Body-side half of a posable toy's left upper arm; the outer half meets it at y = 0. y points to the body, z up the arm.

Seam outline, half width at z: 8.8 at -21, 10.2 at -16, 11.8 at -8, 12 at 1, 10.2 at 9, 6.8 at 15, 3 at 18.2.

Shoulder, at x 3, z 0: the hub's face is at y 9.9, with a key 8 x 6.2, 2 high, turned 21 degrees from x toward z. Its 3 mm screw enters the outer half's 6.4 mm boss, which reaches y 5.5. Round the hub the body's side has a 14.6 mm recess with its floor at y 10.7; above that the side leans toward the arm, to y 7.9 at z 9. The outer half has 1.9 mm pins, 2.5 long, at x 0, z ±10.

Elbow, at x 0, z -25.3: a 5.1 mm pivot with a 5 x 1.5 O-ring centred on the seam. The forearm's barrel is 15 mm outside and 11 inside; its slot leaves this half 4.6 mm. The slot's ends are the elbow's stops and meet the tongues of both halves. Pull: 67 N along the arm. Push against a stop: 1.5 N m. 100,000 a year.

The half is a shell with a 1.6 mm wall in moulded ABS, drawn along y. It bulges at most 8 mm toward the body, and 7 mm at z 9, where it clears the body's side by 0.9 mm. Only a 13 mm boss goes on to meet the hub at y 9.9.

A pocket 2.1 mm deep takes the hub's key, so the arm can't slip on it. From the seam side a 6.8 mm recess lets in the outer half's boss. Between the two is a 2.3 mm floor, which the screw clamps between hub and boss. Two 2 mm holes take the pins.

At the elbow a hollow of 15.6 mm clears the barrel by 0.3 mm. A tongue 8 mm wide and 4.5 mm thick enters its slot and ends in an eye of 10.6 mm. The eye's bore is widened at the seam for half of the O-ring, which is squeezed by about 0.3 mm. Even if this half took the 67 N alone, the eye would see about 3 MPa. The elbow's stops ask more: 1.5 N m bends the two tongues, together 8 mm wide and 9 mm thick, at 1500 / (9 x 8² / 6) = 16 MPa, where ABS yields at about 40.

CAD program (CadQuery, mm):

```python
"""Upper arm inner left."""

import math
import cadquery as cq

PLAY = 0.1  # between mouldings that sit in each other
GLUE = 0.05  # here the play on each side of the hub's key; nothing is glued
LARGE_CLEAR = 3.3
LARGE_BOSS = 6.4
ARM_SWING = 21
SHOULDER_FACE = 10
SHOULDER_KEY = (8, 6.2, 2)
GROOVE_DEPTH = 1.22
GROOVE_W = 2
ARM = ((-21, 8.8, 9, 7, 2.3), (-16, 10.2, 10.3, 7.5, 2.2), (-8, 11.8, 11.6, 8, 2.1), (1, 12, 11.8, 8, 2), (9, 10.2, 9.8, 7, 2),
       (15, 6.8, 6.6, 4.8, 2), (18.2, 3, 3, 2.4, 2), (18.8, 1.2, 1.2, 1, 2))  # along, half width, outward, inward, fullness
ARM_WALL, ARM_OFFSET, ARM_LENGTH, ARM_BOSS_D, ARM_SEAT, ARM_PINS = 1.6, 3, 25.3, 13, 5.5, ((0, 10), (0, -10))
BARREL_D = 15
EYE_D = 10.6
TONGUE_W = 8
TONGUE_T = 9
PIVOT_D = 5


def polar(radius, degrees):
    return radius * math.cos(math.radians(degrees)), radius * math.sin(math.radians(degrees))


def post(x, z, d, y0, y1, draft=0.6):
    """A round boss or core pin of diameter d at y0, narrowing toward y1; a negative draft widens it."""
    start, way, length = cq.Vector(x, y0, z), cq.Vector(0, y1 - y0, 0), abs(y1 - y0)
    if not draft:
        return cq.Workplane(obj=cq.Solid.makeCylinder(d / 2, length, start, way))
    return cq.Workplane(obj=cq.Solid.makeCone(d / 2, d / 2 - length * math.tan(math.radians(draft)), length, start, way))


def eased(rows, count):
    """Rows at even steps, on curves that pass through the given rows and never overshoot them."""
    steps = [math.dist(a[:3], b[:3]) for a, b in zip(rows, rows[1:])]
    rates = [[(v - u) / h for u, v in zip(a, b)] for a, b, h in zip(rows, rows[1:], steps)]
    slopes = [rates[0], *([2 * p * q / (p + q) if p * q > 0 else 0 for p, q in zip(a, b)] for a, b in zip(rates, rates[1:])), rates[-1]]
    run, out = [0], []
    for step in steps:
        run.append(run[-1] + step)
    for i in range(count):
        s = run[-1] * i / (count - 1)
        k = min(sum(r <= s for r in run), len(steps)) - 1
        h, t = steps[k], (s - run[k]) / steps[k]
        out.append([(1 + 2 * t) * (1 - t) ** 2 * a + t * (1 - t) ** 2 * h * p + t * t * (3 - 2 * t) * b + t * t * (t - 1) * h * q
                    for a, b, p, q in zip(rows[k], rows[k + 1], slopes[k], slopes[k + 1])])
    return out


def hull(offset=0.0):
    """The sculpted inner half body, lofted through the rows of ARM, with its skin moved outward by offset."""
    around, draft, sections = 16, 0.04, []
    rows = eased([(z, wide, inward, full) for z, wide, _, inward, full in ARM], 2 * len(ARM) + 2)
    for k, row in enumerate(rows):
        before, after = rows[max(k - 1, 0)], rows[min(k + 1, len(rows) - 1)]
        flare, lean = ((after[c] - before[c]) / (after[0] - before[0]) for c in (1, 2))
        rise = -offset * lean / math.hypot(1, lean)
        wide, deep, points = row[1] + flare * rise + offset * math.hypot(1, flare), row[2] + offset / math.hypot(1, lean), []
        for i in range(around + 1):
            u, v = polar(1, 180 * i / around)
            v *= 0 < i < around
            reach = (abs(u) ** row[3] + v ** row[3]) ** (-1 / row[3])
            points.append(cq.Vector((wide - draft * deep * reach * v) * reach * u, -deep * reach * v, row[0] + rise))
        ways = [cq.Vector(-draft, -way, 0) * abs(points[1].y) for way in (1, -1)]
        spline = cq.Edge.makeSpline(points, tangents=ways, parameters=list(range(around + 1)), scale=False)
        sections.append(cq.Wire.assembleEdges([spline]))
    skin = next(f for f in cq.Solid.makeLoft(sections).Faces() if f.geomType() == "BSPLINE")
    rims = [e for e in skin.Edges() if abs(e.positionAt(0.5).y) < 1e-4]
    ends = [e for e in skin.Edges() if abs(e.positionAt(0.5).y) >= 1e-4]
    chords = [cq.Edge.makeLine(e.startPoint(), e.endPoint()) for e in ends]
    outlines = [rims + chords, *([e, c] for e, c in zip(ends, chords))]
    caps = [cq.Face.makeFromWires(cq.Wire.assembleEdges(edges)) for edges in outlines]
    half = cq.Solid.makeSolid(cq.Shell.makeShell([skin, *caps])).fix()
    return cq.Workplane(obj=half).rotate((0, 0, 0), (0, 0, 1), 180)


def upper_arm_half():
    """The inner half of an upper arm along z, with the saddle and the eye of the elbow."""
    elbow, saddle = -ARM_LENGTH, BARREL_D + 0.6
    cavity = (
        hull(-ARM_WALL)
        .cut(post(0, elbow, saddle + 2 * ARM_WALL, -1, 15, -0.6))
        .cut(post(0, elbow + 1, saddle + 5, -1, 15, -0.6))
    )
    reach = saddle / 2 + 1
    tongue = (
        cq.Workplane("ZX", origin=(0, 0, elbow + reach / 2))
        .rect(reach, TONGUE_W)
        .extrude(TONGUE_T / 2, taper=0.7)
        .union(post(0, elbow, EYE_D, 0, TONGUE_T / 2, 0.7))
    )
    return (
        hull()
        .cut(cavity)
        .cut(post(0, elbow, saddle, -1, 15, -0.6))
        .union(tongue)
        .cut(post(0, elbow, PIVOT_D + 2 * PLAY, 0, TONGUE_T, -0.6))
        .cut(post(0, elbow, PIVOT_D + 2 * GROOVE_DEPTH, 0, GROOVE_W / 2, 0))
    )


def shoulder_key(by):
    """The pocket for the hub's key, which lies level while the arm is swung forward."""
    along, across = polar(1, ARM_SWING)
    depth = SHOULDER_KEY[2] + 2 * PLAY
    plane = cq.Plane(origin=(ARM_OFFSET, SHOULDER_FACE - depth, 0), xDir=(along, 0, across), normal=(0, 1, 0))
    return cq.Workplane(plane).rect(SHOULDER_KEY[0] + 2 * by, SHOULDER_KEY[1] + 2 * by).extrude(depth)


def make_upper_arm_inner_left():
    shoulder = post(ARM_OFFSET, 0, ARM_BOSS_D, SHOULDER_FACE - PLAY, 2, -1).cut(hull(-1))
    bosses = post(ARM_OFFSET, 0, LARGE_BOSS + 2.4, ARM_SEAT - 0.5, 15, -1)
    for x, z in ARM_PINS:
        bosses = bosses.union(post(x, z, 4.2, 0, 15, -0.6))
    arm = (
        upper_arm_half()
        .union(shoulder)
        .union(hull(-0.7).intersect(bosses))
        .cut(shoulder_key(GLUE))
        .cut(post(ARM_OFFSET, 0, LARGE_CLEAR, 0, 15, 0))
        .cut(post(ARM_OFFSET, 0, LARGE_BOSS + 0.4, 0, ARM_SEAT, 0))
    )
    for x, z in ARM_PINS:
        arm = arm.cut(post(x, z, 2, 0, 3, 0))
    return arm


result = make_upper_arm_inner_left()
```
